The wearer of a powered walking frame is held to it at the waist by a wrap. That wrap is your part, 50 a year.

It fixes to the front of a beam behind the wearer. The datum is the middle of four M5 threads there, at ±35 across and ±12 up. The screws tighten on sleeves 8 mm across and 4 mm long, under a 100 × 140 mm clamping plate.

In front, the wrap is closed by a separate flap with rings. Four 25 mm straps a side are fixed to your part and run to the rings, at 99, 53 and 7 below the datum and 39 above it.

It must suit waists of 900 to 1120 mm. When both hips drive at 110 Nm against shoulder straps 0.5 m higher, it holds the wearer with 440 N. It lies against clothing for hours and is taken off for washing.

Padded fabric, 5 mm thick, is cut flat by laser and takes its curve when it is fitted. It is 1 mm thicker than the sleeves are long, so the screws stop on metal while the clamping plate still nips the cloth.

The four straps with their width span 163 mm. The wrap is 170 mm high, which leaves 3.5 mm of cloth beyond the outer straps. With 440 N shared by two sides, the cloth sees 220 / (170 × 5) = 0.26 MPa.

Round the wearer it forms a rounded oblong of 316 × 248 mm with 90 mm corners. Its inside measures about 940 mm round, with a 40 mm opening in front. Closing the opening brings it to 900 mm; for larger waists the straps bridge the gap.

The four holes are 7.7 mm, a little under the sleeves, so the cloth grips them.

CAD program (build123d, mm):

```python
"""Corset. The brief's datum, the middle of the four threads, lies at (0, 130, 100); z is up."""

from build123d import *

LEFT, RIGHT = SIDES = 1, -1  # the wearer's left is +x, and he walks toward -y
Y = Vector(0, 1, 0)
BASE = (Align.CENTER, Align.CENTER, Align.MIN)
EYELET = 7.7


def about(width, middle=0):
    return middle - width / 2, middle + width / 2


def twins(*spots):
    """Each spot and its twin across the second axis."""
    return [(s * a, b) for s in SIDES for a, b in spots]


ARM_Z = 100
BEAM_Y = (130, 163)
CORSET_W, CORSET_FRONT, CORSET_R, CORSET_Z, CORSET_T, CORSET_GAP = 316, -118, 90, (-15, 155), 5, 40
CORSET_SCREWS = twins((35, ARM_Z - 12), (35, ARM_Z + 12))


def facing(point, way, x_dir=None):
    return Plane(origin=point, x_dir=x_dir, z_dir=way).location


def at_y(y, spots):
    return [(x, y, z) for x, z in spots]


def drill(points, way, d, depth):
    with Locations(*[facing(p, way) for p in points]):
        Cylinder(d / 2, depth, align=BASE, mode=Mode.SUBTRACT)


def block(xs, ys, zs, mode=Mode.ADD):
    with Locations((min(xs), min(ys), min(zs))):
        Box(*[abs(b - a) for a, b in (xs, ys, zs)], align=Align.MIN, mode=mode)


def panel(plane, xs, ys, radius):
    with BuildSketch(plane) as shape:
        with Locations((sum(xs) / 2, sum(ys) / 2)):
            RectangleRounded(xs[1] - xs[0], ys[1] - ys[0], radius)
    return shape.sketch


low, high = CORSET_Z
floor = Plane.XY.offset(low)
with BuildPart() as corset:
    extrude(panel(floor, about(CORSET_W), (CORSET_FRONT, BEAM_Y[0]), CORSET_R), high - low)
    extrude(panel(floor, about(CORSET_W - 2 * CORSET_T), (CORSET_FRONT + CORSET_T, BEAM_Y[0] - CORSET_T), CORSET_R - CORSET_T), high - low, mode=Mode.SUBTRACT)
    block(about(CORSET_GAP), (CORSET_FRONT, 0), CORSET_Z, Mode.SUBTRACT)
    drill(at_y(BEAM_Y[0], CORSET_SCREWS), -Y, EYELET, CORSET_T)

result = corset.part
```
